Subject: stator sheet for a 7 kW servo motor.

The stack is 102 mm long and is shrunk into an aluminium frame bored to 162. Hot, the frame outgrows it by about 0.13 mm, and it must still hold 66.8 N m. Inside turns an eight-pole rotor, 82.6 over its band, at up to 5000 rpm. That makes 333 Hz in this iron.

There are twelve coils, each round a tooth of its own, of 82 turns of 1.0 mm wire. A machine lays the wire through a needle 2.5 mm in diameter that has to enter each slot from the bore. End insulators sit on every tooth and need a hole behind the tooth to locate a peg of 2.9 mm, at radius 75.

We build 1,500 motors a year, so several hundred thousand sheets.

Eddy loss rises with the square of sheet thickness. At 333 Hz, 0.35 mm sheet has about half the eddy loss of 0.5 mm, so I use M270-35A, 292 sheets to the stack. That is 438,000 a year, which pays for a progressive die.

The bore is 84, which leaves 0.7 mm to the rotor. The outside is 162.24. Of that 0.24 interference, 0.11 remains when the frame is hot.

Slot mouths are 3.5 wide, so the needle passes with 0.5 on each side. The teeth are 14 wide with parallel flanks, which gives the coil a straight core and lets the slot widen outward.

Behind each slot at least 9.1 mm of iron remains. It carries half a tooth's flux, the share of 7 mm, so the teeth saturate first. The peg holes are 3 mm and lie on the tooth's centreline, where the flux divides.

CAD program (CadQuery, mm):

```python
"""Stator lamination."""

from math import cos, radians, sin, tan
import cadquery as cq

STATOR_GRIP = 0.24
STATOR_D = 162
TEETH = 12
SHEET_T = 0.35
STATOR_BORE, TOOTH_W, SHOE_R, SLOT_R, SLOT_MOUTH = 84, 14, 45, 69.5, 3.5
PEG_R = 75
PEG_D = 3
TOOTH_ANGLES = [(k + 0.5) * 360 / TEETH for k in range(TEETH)]


def slot_cutter(angle):
    """The slot that follows the tooth at this angle, open to the bore."""
    half = 180 / TEETH
    c, s = cos(radians(half)), sin(radians(half))
    shoe = SHOE_R * tan(radians(half)) - SLOT_MOUTH / 2 / c
    flank = [(x * c + y * s, y * c - x * s) for x, y in ((SHOE_R, shoe), (SHOE_R, TOOTH_W / 2), (SLOT_R, TOOTH_W / 2))]
    flank = [(STATOR_BORE / 2 - 2, -SLOT_MOUTH / 2), *flank]
    points = [*flank, (SLOT_R / c, 0), *((x, -y) for x, y in reversed(flank))]
    return (
        cq.Workplane("XY")
        .polyline(points)
        .close()
        .extrude(SHEET_T)
        .edges("|Z")
        .filter(lambda e: abs(e.Center().y) > SLOT_MOUTH)
        .fillet(0.3)
        .rotate((0, 0, 0), (0, 0, 1), angle + half)
    )


sheet = (
    cq.Workplane("XY")
    .circle((STATOR_D + STATOR_GRIP) / 2)
    .circle(STATOR_BORE / 2)
    .polarArray(PEG_R, TOOTH_ANGLES[0], 360, TEETH)
    .circle(PEG_D / 2)
    .extrude(SHEET_T)
)
for angle in TOOTH_ANGLES:
    sheet = sheet.cut(slot_cutter(angle))

result = sheet
```
